On the back of a massage head, kit beams form a triangle round the ring. At one corner we want a link that joins two beam ends and also gives students two free kit holes on its centre line, toward the ring's centre, 8 mm apart.

Datum: midway between the two joining pins, which stand at x = ±8 mm. The ring's centre is at y = -27.7 mm. The pins are the kit's: 4.7 mm, with a 6 × 0.7 mm collar on one side and a barb that catches 7.1 mm in; one layer is 8 mm thick. In the same layer a beam 7.4 mm wide runs through the ring's centre, 30 degrees off your centre line, and mustn't be touched. Its round end is centred on its last hole, at x = -12 and y = -6.9 mm. The link turns with the ring; 3.7 mm behind it, on the side away from the triangle of beams, a gear cover stands still, from 25 mm off the ring's axis outward; further in, the motor's tube stands still 5.2 mm behind the link. The load is light: the link only steadies the beams. Five a year.

The kit's straight link would join the pins but has no holes toward the centre, so this one gets a stem. The two free holes lie at y = -3 and -11 mm.

All four holes follow the kit: 4.9 mm, with counterbores 6.2 mm wide and 0.8 mm deep for collar and barb, in a body 7.9 mm thick. Any kit pin fits from either side, but in the free holes its other end must point toward the triangle of beams. Behind the link it would stand out 8 mm, where there are only 3.7 mm at the upper hole and 5.2 mm at the lower, and strike the gear cover or the motor's tube as the ring turns.

Stem and arms are 7.9 mm wide, with fully round ends centred on their holes, so the stem ends at y = -14.95 mm. Square corners there would hit the diagonal beam; the round end passes it with 0.7 mm, and the arm beside it with 0.35 mm. The two arms slope from the pins to the upper free hole, and have small pockets from both faces, like the kit's beams.

With little load and five a year, I print it lying flat in PA12 powder. Sintered PA12 wants a rim of about 0.8 mm round the counterbores, and the width of 7.9 mm leaves just that. Arms as wide as the kit's beams, 7.4 mm, would keep only 0.55 mm at their ends, and a stem 7.1 mm wide only 0.4 mm beside the lower free hole.

CAD program (CadQuery, mm):

```python
"""T link. A corner link with a two-hole stem toward the ring's centre."""

from math import atan, degrees, hypot, radians, tan
import cadquery as cq

GRID = 8
BEAM_W = 7.4
BEAM_T = 7.9
HOLE_D = 4.9
CBORE_D = 6.2
CBORE_DEPTH = 0.8
DRAFT = 0.7
SLOPE = tan(radians(DRAFT))
WALL = 1
WEB = 1.6
LEAD_IN = 0.3
STEM_DROP = 3
LINK_W = 7.9  # of stem and arms; leaves a rim round the counterbores that prints
CORING_W, CORING_FROM = 2.3, 1
ARM_LENGTH = hypot(GRID, STEM_DROP)
ARM_ANGLE = degrees(atan(STEM_DROP / GRID))


def pin_hole(length=BEAM_T, waist=BEAM_T / 2, mouth_d=CBORE_D):
    """Cutter for the kit's pin hole, up from z = 0: a counterbore for the collar, the drafted hole, a counterbore for the barb."""
    catch, slope = BEAM_T - CBORE_DEPTH, 2 * SLOPE
    return (
        cq.Workplane("XZ")
        .polyline([
            (0, 0), (CBORE_D / 2, 0), (CBORE_D / 2 - CBORE_DEPTH * slope, CBORE_DEPTH),
            (HOLE_D / 2 + (waist - CBORE_DEPTH) * SLOPE, CBORE_DEPTH), (HOLE_D / 2, waist), (HOLE_D / 2 + (catch - waist) * SLOPE, catch),
            (mouth_d / 2 - (length - catch) * slope, catch), (mouth_d / 2, length), (0, length),
        ])
        .close()
        .revolve(360, (0, 0, 0), (0, 1, 0))
    )


def beam_hole():
    """The pin hole through one layer, centred on the origin."""
    return pin_hole().translate((0, 0, -BEAM_T / 2))


def coring():
    """Cutter for the four small pockets between two holes of a beam that runs along x."""
    edge = BEAM_W / 2 - WALL
    pocket = (
        cq.Sketch()
        .polygon([(0, CORING_FROM), (CORING_W / 2, edge), (-CORING_W / 2, edge), (0, CORING_FROM)])
        .vertices()
        .fillet(LEAD_IN)
        .reset()
    )
    return (
        cq.Workplane("XY", origin=(0, 0, WEB / 2))
        .placeSketch(pocket)
        .extrude(BEAM_T / 2, taper=-DRAFT)
        .mirror("XZ", (0, 0, 0), union=True)
        .mirror("XY", (0, 0, 0), union=True)
    )


outline = (
    cq.Sketch()
    .push([(GRID / 2, -STEM_DROP / 2)])
    .slot(ARM_LENGTH, LINK_W, angle=ARM_ANGLE)
    .push([(-GRID / 2, -STEM_DROP / 2)])
    .slot(ARM_LENGTH, LINK_W, angle=-ARM_ANGLE)
    .push([(0, -STEM_DROP - GRID / 2)])
    .slot(GRID, LINK_W, angle=90)
    .reset()
    .clean()
)

link = (
    cq.Workplane("XY")
    .placeSketch(outline)
    .extrude(BEAM_T / 2, taper=DRAFT)
    .mirror("XY", (0, 0, 0), union=True)
)
for x, y in [(-GRID, 0), (GRID, 0), (0, -STEM_DROP), (0, -STEM_DROP - GRID)]:
    link = link.cut(beam_hole().translate((x, y, 0)))
for side in (1, -1):
    link = link.cut(
        coring()
        .rotate((0, 0, 0), (0, 0, 1), side * ARM_ANGLE)
        .translate((side * GRID / 2, -STEM_DROP / 2, 0))
    )

result = link
```
